Where a leaning leg of a sheet metal shear meets its foot, the joint has to be stiffened against the pull of the floor anchor. The leg is an 80 mm square tube with a 3 mm wall, and its inner face makes an angle of 84° with the foot, an 8 mm plate 80 mm wide; from the corner between them, the M12 anchor sits 85 mm along the foot's centre line and needs space for a 24 mm washer and a socket. Two legs on each machine make 400 of these a year, for a dry workshop where floors are swept and sheet offcuts fall.

If the machine tries to lift at the anchor, the foot alone would have to bend as an 8 mm plate over the 85 mm from leg to anchor. An upright web along the centre line cuts that free length to 17 mm and carries the pull into the leg's wall.

The web is a near-triangle of 8 mm S235, laser-cut and welded to both parts: 68 mm along the foot and 78 mm up the leg. At 68 mm it stops about 5 mm short of the anchor's washer. Its back edge leans with the leg, 8.2 mm over its height, so it fits the 84° corner without a gap to fill.

Both tips are cut off 4 mm wide, because a sharp point would melt away under the weld. The long edge is straight and slopes down to the foot, so little dirt or scrap stays on it.

The part in FreeCAD (millimetres):

```python
"""Gusset. Origin: the corner between leg and foot."""

import math

import FreeCAD as App
import Part
from FreeCAD import Vector

LEAN = 6
FOOT_T = 8
GUSSET_L, GUSSET_H, GUSSET_NOSE = 68, 78, 4
LEAN_RUN = math.tan(math.radians(LEAN))


def outline(*corners):
    points = [Vector(x, -FOOT_T / 2, z) for x, z in corners]
    return Part.Face(Part.makePolygon(points + points[:1]))


profile = outline(
    (0, 0),
    (-GUSSET_H * LEAN_RUN, GUSSET_H),
    (-GUSSET_H * LEAN_RUN - GUSSET_NOSE, GUSSET_H),
    (-GUSSET_L, GUSSET_NOSE),
    (-GUSSET_L, 0),
)

result = profile.extrude(Vector(0, FOOT_T, 0))
Part.show(result)
```
